In a robot's shoulder, one servo swings the arm forward and a second lifts it sideways; this part hangs from the first servo's horn and holds the second at both ends. The second servo's horn and idler faces are 42 mm apart, and its case is 36 mm wide. The corners at the case's short end sweep 19.7 mm about its axis; the long end reaches 39 mm from it, and swings from square to the first axis through 100 degrees, away from the first horn. All three faces are 22 mm discs with M2 threads on a 16 mm circle and a pilot of up to 8 mm, 2 mm high; M2 cap heads are 2 mm high. The two axes cross at right angles, and the first horn's face may be up to 30 mm from the crossing. In a fall the arm twists this part with 13.6 N m, about the line square to both axes. Ten are needed a year.

Two parallel faces and one across them make a U, folded from a single strip of 5052-H32, 24 mm wide.

Thickness is decided by the fall. The twist pulls one leg and pushes the other with 13.6 / 0.045 = 302 N, and the back bends about the horn's outermost screw, 14.5 mm from the leg. That is 4.4 N m. In 3 mm sheet, less the screw hole, it gives 134 MPa; in 2 mm it would be about 300, well over the alloy's yield near 190. So the sheet is 3 mm, with a 3 mm inside radius.

The back's outer face lies 25 mm from the crossing. Its inner face is then at 22 and the screw heads end at 20, just outside the sweep of the case's corners.

Each face has the full circle of eight holes round an 8.3 mm bore. At 2.2 mm they are smaller than the sheet is thick, so they are drilled in a jig and not cut by laser.

The part in build123d (millimetres):

```python
"""Shoulder fork."""

from dataclasses import dataclass
from build123d import *

SHEET, BEND_R = 2, 2
FOLD = SHEET + BEND_R  # from the outside of a fold to where the sheet is flat again
CLEAR = {2: 2.2, 2.5: 2.7, 3: 3.2, 4: 4.3}
PILOT_PLAY = 0.3


@dataclass(frozen=True)
class Servo:
    """A bus servo: the horn faces +Z, the tail points to -Y, and Z = 0 is the middle of the case."""

    name: str
    width: float
    head: float  # axis to the short end
    tail: float  # axis to the long end
    flange: float  # Z of the mounting faces
    cover: float  # Z of the raised covers
    face: float  # Z of the horn's and the idler's face
    cover_w: float
    cover_end: float
    rail: float  # X of the side holes
    rows: tuple  # their Y
    tail_hole: tuple
    disc: float
    pcd: float
    thread: float  # of the horn's eight holes
    horn_screw: float  # length for 2 mm sheet; the 3 mm of this part takes 1 mm more
    pilot: float
    centre: float  # thread of the idler's screw
    bearing: tuple  # bore, outside, width
    stall: float  # N m at 12 V
    rated: float  # a fifth of stall, as its maker advises for steady work
    rpm: float  # without load at 12 V; torque and speed are 8 % less at the pack's nominal 11.1 V

    @property
    def socket(self):
        """Middle of the floor of the +X bus socket."""
        return (self.rail, (self.rows[1] + self.rows[2]) / 2, 5 - self.flange)

    def side_holes(self, *rows):
        return [(side * self.rail, self.rows[k]) for k in rows for side in (1, -1)]

    def tail_holes(self):
        return [(side * self.tail_hole[0], self.tail_hole[1]) for side in (1, -1)]


ARM = Servo("Arm", 36, 12, 39, 14.5, 18, 21, 24, 33, 15, (4, -13, -30), (8.5, -36), 22, 16, 2, 4, 8, 2.5, (6, 10, 3), 2.5, 0.5, 55)
SHOULDER_REACH = 25
ARM_R = 12  # end of every plate that sits on a small horn
SHOULDER_SHEET = 3  # the shoulder fork takes the arm's twist in a fall, which no servo gives way to
Z = Vector(0, 0, 1)
CUT = Mode.SUBTRACT


def folded(plane, *way, sheet=SHEET):
    """Section of sheet folded at right angles. It lies to the left of the way."""
    points, gauge = [Vector(*p) for p in way], sheet / SHEET
    lefts = [Z.cross((b - a).normalized()) for a, b in zip(points, points[1:])]
    shifts = [lefts[0], *(a + b for a, b in zip(lefts, lefts[1:])), lefts[-1]]
    others = [p + s * sheet for p, s in zip(points, shifts)]
    with BuildSketch(plane) as section:
        Polygon(*points, *reversed(others), align=None)
        for k, (a, b) in enumerate(zip(lefts, lefts[1:]), 1):
            outer, inner = (points[k], others[k]) if a.cross(b).Z > 0 else (others[k], points[k])
            fillet(section.vertices().sort_by_distance(inner)[0], BEND_R * gauge)
            fillet(section.vertices().sort_by_distance(outer)[0], FOLD * gauge)
    return section.sketch


def lug(radius, length, width=None):
    """A round end about the origin, with a shank along Y."""
    with BuildSketch() as outline:
        Circle(radius)
        with Locations((0, length / 2)):
            Rectangle(width or 2 * radius, abs(length))
    return outline.sketch


def horn_holes(servo, count=8):
    """The pilot hole and the screw circle of a horn or an idler."""
    with BuildSketch() as pattern:
        Circle((servo.pilot + PILOT_PLAY) / 2)
        with PolarLocations(servo.pcd / 2, count):
            Circle(CLEAR[servo.thread] / 2)
    return pattern.sketch


def through(sketch, plane):
    """Cuts a sketch right through the piece that is being built."""
    extrude(plane * sketch, amount=300, both=True, mode=CUT)


reach = SHOULDER_REACH
sheet = SHOULDER_SHEET

half = ARM.face + sheet
with BuildPart() as piece:
    extrude(folded(Plane.XZ, (-half, ARM_R), (-half, -reach), (half, -reach), (half, ARM_R), sheet=sheet), amount=ARM_R, both=True)
    extrude(Plane.YZ * lug(ARM_R, -reach), amount=half, both=True, mode=Mode.INTERSECT)
    through(horn_holes(ARM), Plane.YZ)
    through(horn_holes(ARM), Plane.XY)

result = piece.part
```
